A carbon propeller is screwed down on its motor. This part goes between the screw heads and the hub, so that the heads don't crush the carbon.

- Hub: flat on top, 68 x 30 mm with rounded corners and a 15 mm bore in the middle.
- Four M4 button-head screws on a 26 mm circle, at 45° to the hub's long side; heads 7.6 mm across.
- The motor's centring boss stays below the hub's top face.
- The propeller pulls upward with up to 113 N and takes up to 4.2 N m.
- It turns at nearly 4,000 rpm, so the part must be symmetrical, and mustn't stick out past the hub.
- Rain and spray. 600 a year.

Thrust pulls the hub up against this part, so it works as a wide washer. Four heads alone would bear on about 118 mm² of carbon. A plate nearly as large as the hub touches about 1,550 mm², but at 2 mm thick it spreads each head's load, at 30° to the screw, only over a ring about 9.9 mm across. That makes about 245 mm² in all, twice what the bare heads have.

It is 66 x 28 mm, 1 mm inside the hub's edge all round, with 8 mm corners. The heads reach 13 mm from the long axis, so they still sit fully on its 14 mm half width. At 2 mm thick in 6061-T6 it adds little mass. Each screw brings only 28 N of thrust; what presses on the carbon is its preload, about 1,900 N when tightened to 1.5 N m (1.5 N m / (0.2 x 4 mm)). That is about 31 N/mm² under the disc, against 64 N/mm² under bare heads, and a solid carbon laminate bears it.

The outline and all holes are laser-cut in one go, which keeps them true to each other and the part in balance. The screw holes are 4.5 mm. A 10 mm hole is cut in the middle. Bare aluminium corrodes against carbon in the wet, so the disc is anodised after cutting.

CAD program (CadQuery, mm):

```python
"""Propeller disc."""

import math
import cadquery as cq

CLEAR = {3: 3.4, 4: 4.5, 5: 5.5, 6: 6.6}  # clearance holes, ISO 273 medium
PROP_HUB = (68, 30)
PROP_PCD = 26
DISC_T = 2


def polar(r, angle, at=(0, 0)):
    return at[0] + r * math.cos(math.radians(angle)), at[1] + r * math.sin(math.radians(angle))


PROP_SCREWS = [polar(PROP_PCD / 2, 45 + 90 * k) for k in range(4)]

disc = (
    cq.Workplane("XY")
    .rect(PROP_HUB[0] - 2, PROP_HUB[1] - 2)
    .extrude(DISC_T)
    .edges("|Z")
    .fillet(8)
    .cut(cq.Workplane("XY").circle(5).extrude(DISC_T))
    .cut(cq.Workplane("XY").pushPoints(PROP_SCREWS).circle(CLEAR[4] / 2).extrude(DISC_T))
)

result = disc
```
